Water lies on the 1.52 mm steel deck of a greenhouse robot, and around each of its two service openings something must raise the lid's seal above it and take the lid's screws. The opening is 560 x 252 mm with 27 mm corners. From its centre, a neighbouring cover begins 146 mm away lengthwise, and handle feet 72 mm in diameter stand on the other side at 289 mm across and 174 mm along. The lid is 3.04 mm thick on foam squeezed to 3 mm and comes with M4 x 10 screws, while under one opening a rubber seal pushes the deck upwards about 7 mm outside the edge. Make 100 a year.

A flat ring welded on top of the deck lifts the seal, holds threads and stiffens the cut edge in one piece. I laser-cut it from 4.76 mm steel and powder-coat it with the deck.

- **Thickness:** the screws reach 10 - 3.04 - 3 = 3.96 mm into the ring, so they grip well and stop 0.8 mm short of the deck. The thin deck alone would hold little more than two turns of thread.
- **Width:** 18 mm. That leaves 2 mm to the neighbouring cover. The 45 mm outer corners pass the handle feet by 2.2 mm.
- **Holes:** sixteen, tapped M4, at most 112 mm apart, so that the lid presses evenly on the foam. They run along the middle of the band, 9 mm outside the opening, where the deck closes them from below. No water can follow a thread into the robot.

CAD program (CadQuery, mm):

```python
"""Hatch kerb. Stiffens the deck round a hatch, and lifts the gasket out of standing water. The deck closes its threads from below."""

import math
import cadquery as cq

strip = 4.76
hatch_w = 560
hatch_l = 252
hatch_r = 27
hatch_lap = 18
hatch_corner = (hatch_r + hatch_lap / 2) * math.cos(math.radians(45)) - hatch_r
hatch_quarter = [(56, (hatch_l + hatch_lap) / 2), (168, (hatch_l + hatch_lap) / 2), (hatch_w / 2 + hatch_corner, hatch_l / 2 + hatch_corner), ((hatch_w + hatch_lap) / 2, 42)]
hatch_holes = [(a * x, b * y) for x, y in hatch_quarter for a in (-1, 1) for b in (-1, 1)]

opening = (
    cq.Workplane("XY")
    .rect(hatch_w, hatch_l)
    .extrude(strip)
    .edges("|Z")
    .fillet(hatch_r)
)

result = (
    cq.Workplane("XY")
    .rect(hatch_w + 2 * hatch_lap, hatch_l + 2 * hatch_lap)
    .extrude(strip)
    .edges("|Z")
    .fillet(hatch_r + hatch_lap)
    .cut(opening)
    .faces(">Z")
    .workplane(origin=(0, 0, strip))
    .pushPoints(hatch_holes)
    .hole(4)
)
```
